Customers bolt their grippers to this part, the last face of a 20 kg robot arm, so it must offer ISO 9409-1-50-4-M6: a 31.5 H7 recess, four M6 on a 50 circle and a 6 mm pin. It closes the end of an aluminium ring 104 across with an 84 bore, eight M4 threads on a 94 circle, and a chamfer that holds an 84 × 1.5 O-ring. Inside the ring two fittings reach in to 34 from the axis and come up to 3.5 below its end. Stops can bend the joint with 190 N m and twist it with 105 N m. The cell is hosed down, tools are changed often, and 400 a year are required.

Bare threads and a pilot that see water and many tool changes call for stainless steel; 303 turns well. The part is turned, and all its holes are then drilled in one set-up, so the tool pattern stays true.

The rim is 104 across and 9 thick. A spigot 83.96 across and 3 deep centres it in the ring and stays half a millimetre above the two fittings. Within their reach a boss 62 across goes 1 deeper. That makes 13 of metal at the M6 holes, which are drilled 11 deep and stay blind, so no water passes them.

The recess is 6.5 deep over a 6.5 floor. Eight M4 heads lie 0.5 below the face. At 190 N m the most loaded of these screws sees 4 × 190 / (8 × 0.094) = 1.0 kN.

The part in CadQuery (millimetres):

```python
"""Tool flange.

J1 to J6 are the arm's joints, counted from the base. z runs along the flange's axis toward the tool, from an origin inside J6:
the aluminium ring ends at z = 74, and the face that takes the tool lies at z = 83."""

import math
import cadquery as cq

WRIST_LENGTH = 200
J6_SEAM = 156
LEAD_IN = 0.5
SLIP = 0.04  # pilots and spigots, off the shaft
PITCH = {2.5: 0.45, 3: 0.5, 4: 0.7, 5: 0.8, 6: 1, 8: 1.25, 10: 1.5, 12: 1.75, 16: 2}
CLEARANCE = {2.5: 2.9, 3: 3.4, 4: 4.5, 5: 5.5, 6: 6.6, 8: 9, 10: 11}
COUNTERBORE = {3: 6.5, 4: 8, 5: 9.5, 6: 11, 8: 14.5, 10: 17.5}
SCREW_LENGTHS = (4, 5, 6, 8, 10, 12, 16, *range(20, 70, 5), *range(70, 120, 10))
RING_D, RING_BORE, FLANGE_THICKNESS = 104, 84, 9
FLANGE_SPIGOT = 3
FLANGE_BOSS = (62, 4)
FLANGE_CIRCLE = 50
FLANGE_PILOT = 31.5
FLANGE_RECESS = 6.5
FLANGE_PIN = 6
TOOL_PLATE = 10
TOOL_SPIGOT = 13

output_face = 40
rim = output_face - 1
FLANGE_FACE = WRIST_LENGTH - J6_SEAM + rim  # in J6's frame
RING_END = FLANGE_FACE - FLANGE_THICKNESS

FLANGE_SCREW, FLANGE_GRIP = 4, FLANGE_THICKNESS - 4.5
TOOL_SCREW, TOOL_GRIP = 6, TOOL_PLATE + TOOL_SPIGOT - 9
tool_length = next(n for n in SCREW_LENGTHS if n >= TOOL_GRIP + TOOL_SCREW)
tap_depth = math.ceil(tool_length - TOOL_GRIP + 1.5 * PITCH[TOOL_SCREW] + 0.3)

ring = (
    cq.Workplane("XY", origin=(0, 0, RING_END))
    .circle(RING_D / 2)
    .extrude(FLANGE_THICKNESS)
    .edges("%CIRCLE")
    .chamfer(0.8)
)
spigot = (
    cq.Workplane("XY", origin=(0, 0, RING_END - FLANGE_SPIGOT))
    .circle((RING_BORE - SLIP) / 2)
    .extrude(FLANGE_SPIGOT)
    .faces("<Z")
    .edges()
    .chamfer(LEAD_IN)
)
boss = (
    cq.Workplane("XY", origin=(0, 0, RING_END - FLANGE_BOSS[1]))
    .circle(FLANGE_BOSS[0] / 2)
    .extrude(FLANGE_BOSS[1])
    .faces("<Z")
    .edges()
    .chamfer(0.3)
)

flange = (
    ring.union(spigot)
    .union(boss)
    .faces(">Z")
    .workplane()
    .hole(FLANGE_PILOT, FLANGE_RECESS)
    .faces(">Z")
    .edges(cq.selectors.RadiusNthSelector(0))
    .chamfer(LEAD_IN)
)

# Threads are plain, at the major diameter.
result = (
    flange
    # tool flange screws
    .faces(">Z")
    .workplane()
    .polarArray((RING_D + RING_BORE) / 4, 0, 360, 8)
    .cboreHole(CLEARANCE[FLANGE_SCREW], COUNTERBORE[FLANGE_SCREW], FLANGE_THICKNESS - FLANGE_GRIP)
    # ISO 9409 tool
    .faces(">Z")
    .workplane()
    .polarArray(FLANGE_CIRCLE / 2, 45, 360, 4)
    .hole(TOOL_SCREW - PITCH[TOOL_SCREW], tap_depth + 3 * PITCH[TOOL_SCREW])
    .faces(">Z")
    .workplane()
    .polarArray(FLANGE_CIRCLE / 2, 45, 360, 4)
    .hole(TOOL_SCREW, tap_depth)
    # ISO 9409 pin
    .faces(">Z")
    .workplane()
    .pushPoints([(0, FLANGE_CIRCLE / 2)])
    .hole(FLANGE_PIN, 6 + 1)
)
```
